- One of three planet wheels in the slow stage of a gearbox. Datum: its own axis and mid-width.
- Meshes with a 24-tooth sun 21 mm away and a fixed 96-tooth ring; module 0.7, 20°, straight teeth.
- Runs on a needle cage K 12 × 17 × 13 (no rings of its own) round a hardened 11.99 mm pin.
- Sits between two carrier cheeks 17 mm apart, with 0.2 mm of end play.
- A bronze washer, 19.03 mm outside, 12.4 mm bore, 1.8 mm thick, is pressed into each end. It runs on the cheek and keeps the needles in.
- Load: 794 N at each mesh and 1,590 N on the pin, double in a stop; 320 rpm on the pin; 15,000 hours in grease.
- Economy product; total backlash matters.
- 6,000 a year.

Sun and ring fix the tooth count: (96 − 24) / 2 = 36. The flank against the sun sees about 925 MPa, and the bore is also the needles' outer race, so both must be hard. 16MnCr5 is turned, hobbed, case-hardened and superfinished. Then race, recesses and end faces are ground; the flanks are not, to save cost.

The wheel is 16.2 mm wide. Each washer sits 1.5 mm deep in a 19 mm recess and stands 0.3 mm proud, so the set measures 16.8 mm in the 17 mm gap. Between the recesses 13.2 mm remain, enough for the 13 mm cage.

The recess leaves (23.45 − 19) / 2 = 2.2 mm of metal under the tooth roots. The teeth are thinned by only 0.015 mm to keep backlash down. Both ends are alike, so it can't go in the wrong way round.

The model, in CadQuery:

```python
"""Second planet. z = 0 is one end face; the datum, mid-width, lies at z = 8.1."""

import math
import cadquery as cq

BREAK = 0.3  # small chamfers
END_PLAY = 0.2  # of the planet and its washers between the cheeks
MODULE, PRESSURE_ANGLE = 0.7, 20
PLANET_TEETH = 36
THINNING = 0.015  # off every tooth: with the needles' play, 9 minutes of arc at the shaft (11 as hobbed) of the 15 allowed
PLANET_D = MODULE * (PLANET_TEETH + 2)
WASHER_D, WASHER_T, WASHER_SUNK = 19, 1.8, 1.5  # second stage: a ring in a recess at each end
SECOND_WINDOW = 17
SECOND_RACE_D = 17
SECOND_PLANET_W = SECOND_WINDOW - 2 * (WASHER_T - WASHER_SUNK) - END_PLAY


def chamfered(corners):
    """Corners (diameter, z) of a turned outline; a third number cuts that corner off by so much."""
    points = []
    for k, (d, z, *size) in enumerate(corners):
        for d1, z1, *_ in (corners[k - 1], corners[(k + 1) % len(corners)]) if size else ():
            share = size[0] / math.hypot((d1 - d) / 2, z1 - z)
            points.append((d + (d1 - d) * share, z + (z1 - z) * share))
        if not size:
            points.append((d, z))
    return points


def turned(*corners):
    """A turned piece, revolved from its half section."""
    points = [(d / 2, z) for d, z in chamfered(corners)]
    return cq.Workplane("XZ").polyline(points).close().revolve(360, (0, 0, 0), (0, 1, 0))


def gap_side(teeth):
    """One side of a tooth gap that lies on +x: the involute from its mouth inward, then the middle of its round root."""
    pitch, angle = MODULE * teeth / 2, math.radians(PRESSURE_ANGLE)
    points = []
    for depth in (-1.2, -0.6, 0, 0.5, 1):
        radius = pitch - depth * MODULE
        roll = math.acos(min(pitch * math.cos(angle) / radius, 1))
        half = (math.pi * MODULE / 2 + THINNING) / (2 * pitch) - (math.tan(angle) - angle - math.tan(roll) + roll)
        points.append((radius * math.cos(half), radius * math.sin(half)))
    return points, (pitch - 1.25 * MODULE, 0)


def tooth_gaps(teeth, width):
    """All gaps of a wheel that has a tooth on +x."""
    flank, root = gap_side(teeth)
    other = [(x, -y) for x, y in flank]
    gap = (
        cq.Workplane("XY")
        .moveTo(*flank[0])
        .spline(flank[1:], includeCurrent=True)
        .threePointArc(root, other[-1])
        .spline(other[-2::-1], includeCurrent=True)
        .close()
        .extrude(width)
        .val()
    )
    return cq.Compound.makeCompound(
        [gap.rotate(cq.Vector(0, 0, 0), cq.Vector(0, 0, 1), 360 * (k + 0.5) / teeth) for k in range(teeth)]
    )


def planet(width, *half):
    """Both ends are alike: half is the outline of one, from the bore to the tips. The ground bore is the needles' outer race."""
    blank = turned(*half, *[(d, width - z, *size) for d, z, *size in reversed(half)])
    return blank.cut(tooth_gaps(PLANET_TEETH, width))


result = planet(SECOND_PLANET_W, (SECOND_RACE_D, WASHER_SUNK, BREAK), (WASHER_D, WASHER_SUNK), (WASHER_D, 0, BREAK), (PLANET_D, 0, BREAK))
```
